Each wheel of a rover steers about a vertical axis. This part turns on that axis and carries the wheel's sprung links; it does not rise with the wheel.

Datum: steering axis x = 0, outboard positive; z = 0 at the top of the fixed arm below.

- Upper pivot: a 5.96 mm spigot from above, its shoulder at z = 72, locked by a 2.5 mm cross pin at z = 68.
- Lower pivot: a 6 mm hardened pin, pressed in here, runs in a bush centred at z = -4.
- Stop pin: 4 mm, hanging down at x = -9.5.
- Two pressed spacers of 5.52 mm run crosswise at x = -29, z = 45 and 60.
- Strut: 17 mm across, top at z = 63.3; its 7.5 mm neck rises at x = -13.1 and hangs on a 3 mm pin at z = 68.
- The wheel carrier's prongs pass 7.5 mm either side of the middle plane.
- At full droop the lower suspension arm comes down to z = 7.5 above the lower pivot, and the wheel carrier's disc comes in to x = 6.1 beside it.
- Kerb load: 97 N crosswise at the lower bush, 4.1 N m about the axis.

600 a year.

The two pivots lie above and below the strut, and the links lie inboard of it, so the shape is a C around the strut. It is milled from 12 mm of 6061, which leaves 1.5 mm to the prongs on each side, and anodised.

The column is 8 mm wide and its face stands 3.4 mm from the strut. The foot is 6 mm deep, 0.6 mm above the fixed arm, and the head is 8 mm deep to seat the kingpin and its cross pin.

A weak section is the column at the lower spacer hole, where 2.5 x 12 mm remains. The kerb gives 97 N x 49 mm = 4.8 N m there; over 60 mm³ that is 80 MPa in bending, and the kerb's twist adds to it; the yield is about 275 MPa. Fillets of 3.5 mm ease the corners.

An 8 mm hole in the head lets the strut's neck through with room to swing. Pin seats are reamed 0.02 mm under size for a press fit.

CAD program (CadQuery, mm):

```python
"""Steering yoke. A C, drawn lying down: x runs outboard from the steering axis, y is the height and z runs crosswise. The brief's z = 0 is y = 58 here. In the names, U is a place in x and Z a height."""

import math
import cadquery as cq


def cos(degrees):
    return math.cos(math.radians(degrees))


LINK_W = 8
LINK_BOLTED = (19, 34)
DOWEL_D = 5.5
DOWEL_TIGHT = 0.02
ARM_L = 33
ARM_SLOPE = 15
INNER_U, INNER_Z = -29, 84  # the links' lower pivots, from which LINK_BOLTED counts up to the spacers
OUTER_U = INNER_U + ARM_L * cos(ARM_SLOPE)
STRUT_U = (INNER_U + OUTER_U) / 2
STRUT_TOP_Z = 126
STRUT_PIN = 3
YOKE_T, YOKE_NOSE, YOKE_FOOT, YOKE_HEAD, YOKE_FILLET = 12, 5, (58.6, 64.6), (122, 130), 3.5
NECK_HOLE, CROSS_PIN, STRUT_PIN_SEAT = 8, 2.5, STRUT_PIN - DOWEL_TIGHT
FOOT_PIN = (6, 14)
STOP_PIN = (4, 12)
STOP_R = 9.5
KINGPIN_SPIGOT = FOOT_PIN[0] - DOWEL_TIGHT


def yoke_blank():
    u0, u1 = INNER_U - LINK_W / 2, INNER_U + LINK_W / 2
    return (
        cq.Workplane("XY", origin=(0, 0, -YOKE_T / 2))
        .polyline([(u0, YOKE_FOOT[0]), (YOKE_NOSE, YOKE_FOOT[0]), (YOKE_NOSE, YOKE_FOOT[1]), (u1, YOKE_FOOT[1]), (u1, YOKE_HEAD[0]),
                   (YOKE_NOSE, YOKE_HEAD[0]), (YOKE_NOSE, YOKE_HEAD[1]), (u0, YOKE_HEAD[1])])
        .close()
        .extrude(YOKE_T)
        .edges("|Z")
        .filter(lambda e: e.Center().x < 0)
        .fillet(YOKE_FILLET)
    )


yoke = (
    yoke_blank()
    .faces(">Z")
    .workplane(origin=(0, 0, 0))
    .pushPoints([(INNER_U, INNER_Z + y) for y in LINK_BOLTED])
    .hole(DOWEL_D)  # H7
    .pushPoints([(STRUT_U, STRUT_TOP_Z)])
    .hole(STRUT_PIN_SEAT)
    .pushPoints([(0, STRUT_TOP_Z)])
    .hole(CROSS_PIN)
)
for u, diameter, (z0, z1) in ((0, KINGPIN_SPIGOT, YOKE_HEAD), (STRUT_U, NECK_HOLE, YOKE_HEAD),
                              (0, KINGPIN_SPIGOT, YOKE_FOOT), (-STOP_R, STOP_PIN[0] - DOWEL_TIGHT, YOKE_FOOT)):
    yoke = yoke.cut(cq.Workplane("XZ", origin=(u, z1, 0)).circle(diameter / 2).extrude(z1 - z0))

result = yoke
```
